A 28 mm gearmotor drives the worm of a crawler's camera lift, and this part joins it to the flat end of the worm's bracket, on one axis, in dry gas. The motor has a 14 mm centring boss, four M3 threads on a 22 mm circle and a 19 mm shaft, which enters a 16 mm deep socket whose mouth is level with the bracket's end; the bracket has M4 threads 18 mm to each side of the axis and 5 mm above it, and a bearing 22 mm across, flush with its end, that pushes towards the motor with up to 1,040 N. Two other motors, 32 mm across, pass with their axes 17.5 mm to each side and 27.5 mm below; 120 sets are built a year.

Everything here happens in one plane, so a flat plate does it: 6061-T6, laser-cut, with the centre bore reamed to 14 mm for the motor's boss. It is 4 mm thick, which leaves the shaft 1 mm short of the socket's bottom; at 3 mm it would touch.

The M4 screws must lie outside the gearbox, so the plate is 45 mm wide, and their heads clear the motor by 1.2 mm. Below, 45° flanks pass the two other motors with 0.3 mm to spare.

The M3 screws are countersunk on the bracket's side. The plate then lies flat and also keeps the bearing in. The thrust acts below the M4 screws, so the plate pries on its top edge, 9 mm above them: 1,040 × 14 / 9 = 1,620 N, or 810 N a screw. That is 92 MPa in an M4.

The part in build123d (millimetres):

```python
"""Motor flange."""

from functools import cache
from math import acos, cos, radians, sin, tan
from build123d import *

SIDES = (1, -1)
LEFT = (1, 0, 0)
REAR = (0, 1, 0)
UP = (0, 0, 1)
CUT = Mode.SUBTRACT
CLEAR = {1.6: 1.8, 2: 2.4, 2.5: 2.9, 3: 3.4, 4: 4.5, 5: 5.5, 6: 6.6}
SINK = {1.6: 3.2, 2: 4.48, 3: 6.72}  # countersunk heads
KEEL = 13.5
FLANGE_T, FLANGE_SCREWS, LIFT_MOTOR_BOLT_R = 4, [(s * 18, 5) for s in SIDES], 11


def outline(points):
    """A closed outline. A third number rounds that corner, or chamfers it if it is negative."""
    corners = []
    for before, here, after in zip(points[-1:] + points[:-1], points, points[1:] + points[:1]):
        at, size = Vector(*here[:2]), here[2] if len(here) > 2 else 0
        a, b = (Vector(*before[:2]) - at).normalized(), (Vector(*after[:2]) - at).normalized()
        half = acos(max(-1, min(1, a.dot(b)))) / 2
        leg = size / tan(half) if size > 0 else -size
        crest = at + (a + b).normalized() * (size / sin(half) - size) if size > 0 else None
        corners.append((at + a * leg, crest, at + b * leg))
    edges = []
    for (start, crest, end), (following, _, _) in zip(corners, corners[1:] + corners[:1]):
        if crest is not None:
            edges.append(Edge.make_three_point_arc(start, crest, end))
        elif (end - start).length > 1e-6:
            edges.append(Edge.make_line(start, end))
        if (following - end).length > 1e-6:
            edges.append(Edge.make_line(end, following))
    face = Face(Wire(edges))
    return face if face.normal_at().Z > 0 else -face


def polar(r, angle):
    return r * cos(radians(angle)), r * sin(radians(angle))


def circle(r, count, start=0):
    return [polar(r, start + 360 * k / count) for k in range(count)]


def prism(sketch, axis, start, end, mode=Mode.ADD):
    """Extrudes a sketch along x (drawn in y, z), y (in x, z) or z (in x, y)."""
    plane, way = {"x": (Plane.YZ.offset(start), LEFT), "y": (Plane.XZ.offset(-start), REAR), "z": (Plane.XY.offset(start), UP)}[axis]
    extrude(plane * sketch, end - start, dir=way, mode=mode)


def turned(points, mode=Mode.ADD):
    """Revolves a half section of (diameter, z, corner) about z."""
    revolve(Plane.XZ * outline([(d / 2, *rest) for d, *rest in points]), Axis.Z, mode=mode)


def facing(way, *points):
    """Places at these points, with z along the way out of the metal."""
    return [Location(Plane(origin=p, z_dir=way)) for p in points]


def level(z, points, way=UP):
    return facing(way, *[(x, y, z) for x, y in points])


def holes(places, steps):
    """Cuts a hole whose wall runs through these (diameter, depth) points at each place."""
    with BuildPart() as tool:
        turned([(0, -steps[0][1]), *[(d, -depth) for d, depth in steps], *([(0, -steps[-1][1])] if steps[-1][0] else [])])
    with Locations(*places):
        add(tool.part, mode=CUT)


def point(d, depth):
    return [(d, depth), (0, depth + 0.3 * d)]


def drilled(places, d, depth, blind=False, over=0):
    holes(places, [(d, -over), *(point(d, depth) if blind else [(d, depth)])])


def countersunk(places, size, through, over=0):
    holes(places, [*([(SINK[size] + 2 * over, -over)] if over else [(SINK[size], 0)]), (CLEAR[size], (SINK[size] - CLEAR[size]) / 2), (CLEAR[size], through)])


def keel(apothem, half, top, corner=0):
    """A section about the lift worm's axis, with 45 degree flanks that fit between the drive motors."""
    flat = round(apothem * tan(radians(22.5)), 1)
    side = [(flat, -apothem, corner), (half, half - flat - apothem, corner), (half, top, corner)]
    return outline(side + [(-x, *rest) for x, *rest in side[::-1]])


def flange_outline():
    return keel(KEEL + 2, 22.5, 14, 5)


@cache
def make_motor_flange():
    with BuildPart() as flange:
        prism(flange_outline(), "z", 0, FLANGE_T)
        drilled(level(FLANGE_T, [(0, 0)]), 14, FLANGE_T)
        drilled(level(FLANGE_T, FLANGE_SCREWS), CLEAR[4], FLANGE_T)
        countersunk(level(FLANGE_T, circle(LIFT_MOTOR_BOLT_R, 4, 45)), 3, FLANGE_T)
    return flange.part


result = make_motor_flange()
```
